Two couplings join three shafts, end to end, in the line that drives a hobbing machine's table. Fitters must be able to lift out the middle shaft without moving its neighbours.
- All shaft ends are 39.98 mm in diameter. Each has a 12 × 8 mm parallel key, 36 mm long, centred 29 mm from the joint and standing 3 mm proud.
- The middle shaft keeps this diameter for 120 mm from each end, then grows to 44 mm. To free it, each coupling slides wholly onto it.
- At one joint the outer shaft has a 60 mm shoulder, 58 mm from the joint.
- Torque is 130 N m at about 80 rpm, without backlash that a fitter could feel.
- The line runs bare beside the bed among chips and cutting oil, so nothing may stand out from the coupling.
- Make 60 a year, all alike.

Freeing the middle shaft decides the form: a plain sleeve with one keyway right through, so that it slides over both keys. At 116 mm long it reaches 58 mm each way, up to the outer shaft's shoulder, and still fits on the middle shaft's 120 mm seat.

The keys carry 130 / 0.02 = 6,500 N. Each has 24 mm of straight side standing 3 mm high, which gives 90 MPa, an easy load for C45. The bore is 40 mm, honed to slide closely on the shafts.

One M8 hole, a quarter turn from the keyway and 29 mm from the middle, takes a set screw that stops the sleeve from wandering. The 62 mm outside leaves an 11 mm wall, so a 10 mm screw ends below the surface and can't catch a sleeve or rag. About 7 mm remains at the keyway's corners.

It is turned from bar and the keyway is broached, which suits 60 a year. Both ends have 2 mm chamfers.

The model, in CadQuery:

```python
"""Muff coupling."""

import cadquery as cq

SHAFT_D = 40
KEYS = {40: (12, 8, 5, 3.3)}  # DIN 6885: wide, high, deep in shaft and in hub
SLIP = 0.02

MUFF_L = 116
bore = SHAFT_D
outside = 62

sleeve = (
    cq.Workplane("XY")
    .circle(outside / 2)
    .extrude(MUFF_L / 2, both=True)
    .faces("|Z")
    .edges()
    .chamfer(2)
)

# keyed bore
sleeve = sleeve.cut(cq.Workplane("XY").circle(bore / 2).extrude(MUFF_L / 2, both=True))
keyway = cq.Workplane("XY").box(
    bore / 2 + KEYS[bore][3], KEYS[bore][0] + SLIP, MUFF_L, centered=(False, True, True)
)
sleeve = sleeve.cut(keyway)

# M8, a quarter turn from the keyway.
set_screw_hole = (
    cq.Workplane("XZ")
    .center(0, MUFF_L / 4)
    .circle(8 / 2)
    .extrude(-(outside / 2 + 1))
)
sleeve = sleeve.cut(set_screw_hole)

result = sleeve
```
